Each of three rope drums in a force-feedback arm needs two of these posts, or 360 a year: one anchors the looped end of a 0.36 mm wire rope, the other holds the hook of the spring that tensions it. The posts stand in 2.98 mm holes through the drum's web, which is 2.5 mm thick on two drums and 4 mm on the third. Measured from the web, the rope pulls sideways with up to 78 N at heights up to 1.8 mm; the spring pulls with 27 N at 2.1 mm, through an eye 3.2 mm wide inside, of 0.7 mm wire. Nothing may stand above the drum's rim, 5.5 mm or more over the web, or through the web's far side.

One post serves both jobs, so only one piece has to be stocked. It is turned from 303 bar, which cuts cleanly and doesn't rust against the rope.

The shank is 3.01 mm across for a press fit in the 2.98 mm hole, with a 0.3 mm chamfer to start it. It goes in 2.5 mm: flush with the far side of the thin webs, and short of it in the thick one. At 78 N and 1.8 mm the bending stress is 78·1.8/2.65 = 53 MPa, so 3 mm is ample.

A 5 mm head keeps loop and hook from climbing off. Its underside is 3.2 mm above the web, which leaves 0.75 mm over the spring's wire. The post ends at 4 mm, at least 1.5 mm below the rim.

CAD program (CadQuery, mm):

```python
"""Rope post."""

import cadquery as cq

LEAD = 0.3
POST_D = 3
POST_IN = 2.5

post = (
    cq.Workplane("XY", origin=(0, 0, -POST_IN))
    .circle((POST_D + 0.01) / 2)
    .extrude(POST_IN + 3.2)
    .faces("<Z")
    .chamfer(LEAD)
    .faces(">Z")
    .workplane()
    .circle(5 / 2)
    .extrude(4 - 3.2)
)

result = post
```
